We need the upright of a robot's stand. It joins a floor plate, whose top face is 20 mm above the floor, to a top plate, whose underside is at 412 mm. Both are steel and centred on the same vertical axis.

Eight M20 threads for the robot go right through the top plate; the nearest stand 305 mm from the axis, and they and the welds need room, so stay inside a 580 mm circle. In work the robot tips the stand with 20 kN·m in any direction, and the column may then lean by 0.1 mrad at most. In a crash it sees 50 kN·m of tipping and 35 kN·m of twist. It stands in a dusty spray booth. Stands are ordered singly, one for each booth.

The load can come from any side, so a round tube suits: it is equally stiff all round and takes twist well. I have it rolled from 10 mm S235 plate, as 500 mm is not a stock tube size, and closed with one full-penetration seam along its length. Both ends are square, 392 mm apart, which fills the space between the plates. S235 welds easily, and a single order needs plate rolls but no tooling of its own.

Stiffness sets the diameter. A 500 mm tube with a 10 mm wall leans 20 kN·m × 392 mm / (E × 4.62 × 10⁸ mm⁴) = 0.08 mrad. A 400 mm tube with the same wall would lean 0.16 mrad and fail.

Strength is then no issue: the crash gives 27 MPa in bending and 9 MPa in shear. At 250 mm radius the wall leaves 45 mm to the nearest screw hole, enough for a fillet weld outside. Paint keeps rust off after welding.

The model, in CadQuery:

```python
"""Column."""

import cadquery as cq

FLOOR_PLATE, TOP_PLATE, PEDESTAL_H = (1100, 1250, 20), (720, 760, 28), 440  # the top plate is ground flat after welding
COLUMN_D = 500
COLUMN_WALL = 10

column = (
    cq.Workplane("XY", origin=(0, 0, FLOOR_PLATE[2]))
    .circle(COLUMN_D / 2)
    .circle(COLUMN_D / 2 - COLUMN_WALL)
    .extrude(PEDESTAL_H - TOP_PLATE[2] - FLOOR_PLATE[2])
)

result = column
```
